- This pinion rocks the work cradle of a wire saw through ±8°, back and forth for 20 to 50 hours a cut.
- Datum: the shoulder of the gear motor's shaft.
- Shaft: 16 mm diameter, 18.5 mm long from the shoulder, with a 5 × 5 mm key 14 mm long, centred 9.5 mm out. A 22 mm washer and an M6 screw in the shaft's end hold the pinion against the shoulder.
- Sector: module 2.5, 20° pressure angle, 288 teeth to the full circle, profile shift -0.3. Its face runs from 2 to 17 mm from the shoulder, and its centre is 380 mm from the shaft.
- Ratio 18:1.
- Load: 400 N m at the cradle, 800 N m peak, which is 1.1 and 2.2 kN at the teeth; 60 rpm.
- Metered grease, inside a splash box.
- 40 a year.

The ratio gives 288 / 18 = 16 teeth, and the centre distance is exactly the standard 380 mm. The shift must therefore be +0.3, to cancel the sector's. That suits a small pinion: 16 unshifted teeth would be slightly undercut, while these have thicker roots. The tip diameter becomes 46.5 mm.

The width is 19 mm. It covers the sector's 15 mm face with 2 mm to spare at each side, and stands 0.5 mm beyond the shaft's end, so the washer clamps the pinion and not the shaft.

The keyway leaves 7 mm of steel below the tooth root. Each gap is cut 0.05 mm wider for backlash.

Slow reversing under grease wears flanks, so the material is tempered 42CrMo4, nitrided after hobbing. The blank is turned and broached, then hobbed on its bore. The bore is ground last, with the pinion held by its tooth flanks, which keeps teeth and bore concentric.

The model, in FreeCAD:

```python
"""Swing pinion."""

from math import acos, cos, pi, radians, sin, tan

import FreeCAD as App
import Part
from FreeCAD import Vector

Z = Vector(0, 0, 1)
KEYS = {16: (5, 5, 3), 20: (6, 6, 3.5), 22: (6, 6, 3.5), 35: (10, 8, 5)}  # DIN 6885: width, height, depth in the shaft
MODULE = 2.5
PINION_TEETH = 16
PINION_W = 19
PINION_BORE = 16
BACKLASH = 0.05
PROFILE_SHIFT = 0.3
PINION_D = MODULE * (PINION_TEETH + 2 + 2 * PROFILE_SHIFT)


def keyway_top(d):
    _, high, deep = KEYS[d]
    return d / 2 - deep + high + 0.3


def keyway(d, z0, z1):
    wide = KEYS[d][0]
    return Part.makeBox(keyway_top(d), wide, z1 - z0, Vector(0, -wide / 2, z0))


def spline(points):
    curve = Part.BSplineCurve()
    curve.interpolate(points)
    return curve.toShape()


def tooth_gaps(teeth, shift, angles, width):
    """Involute gaps of 20 degrees at these angles from +y; shift: of the profile, in modules."""
    pitch, pressure = MODULE * teeth / 2, radians(20)
    base, root, tip = pitch * cos(pressure), pitch + (shift - 1.25) * MODULE, pitch + (shift + 1.05) * MODULE
    flank, wide = [], (pi / 2 - 2 * shift * tan(pressure)) * MODULE + BACKLASH
    for k in range(5):
        r = max(base, root) + (tip - max(base, root)) * k / 4
        roll = acos(base / r)
        half = wide / (2 * pitch) + tan(roll) - roll - tan(pressure) + pressure
        flank.append(Vector(r * sin(half), r * cos(half), 0))
    other = [Vector(-v.x, v.y, 0) for v in flank]
    floor = [v * (root / base) for v in (flank[0], other[0])] if root < base else []
    edges = Part.makePolygon([flank[0], *floor, other[0]]).Edges
    edges.append(spline(other))
    edges += Part.makePolygon([other[-1], Vector(0, tip + 1, 0), flank[-1]]).Edges
    edges.append(spline(flank))
    gap = Part.Face(Part.Wire(edges)).extrude(Z * width)
    return [gap.rotated(Vector(0, 0, 0), Z, angle) for angle in angles]


def pinion_blank():
    """A bored disc with its four rims chamfered."""
    edge = 0.5
    r0, r1 = PINION_BORE / 2, PINION_D / 2
    outline = [
        (r0 + edge, 0),
        (r1 - edge, 0),
        (r1, edge),
        (r1, PINION_W - edge),
        (r1 - edge, PINION_W),
        (r0 + edge, PINION_W),
        (r0, PINION_W - edge),
        (r0, edge),
    ]
    points = [Vector(r, 0, z) for r, z in outline]
    section = Part.Face(Part.makePolygon(points + points[:1]))
    return section.revolve(Vector(0, 0, 0), Z, 360)


def make_swing_pinion():
    angles = [k * 360 / PINION_TEETH for k in range(PINION_TEETH)]
    pinion = pinion_blank().cut(tooth_gaps(PINION_TEETH, PROFILE_SHIFT, angles, PINION_W))
    pinion = pinion.cut(keyway(PINION_BORE, 0, PINION_W))
    return pinion.removeSplitter()


result = make_swing_pinion()
Part.show(result)
```
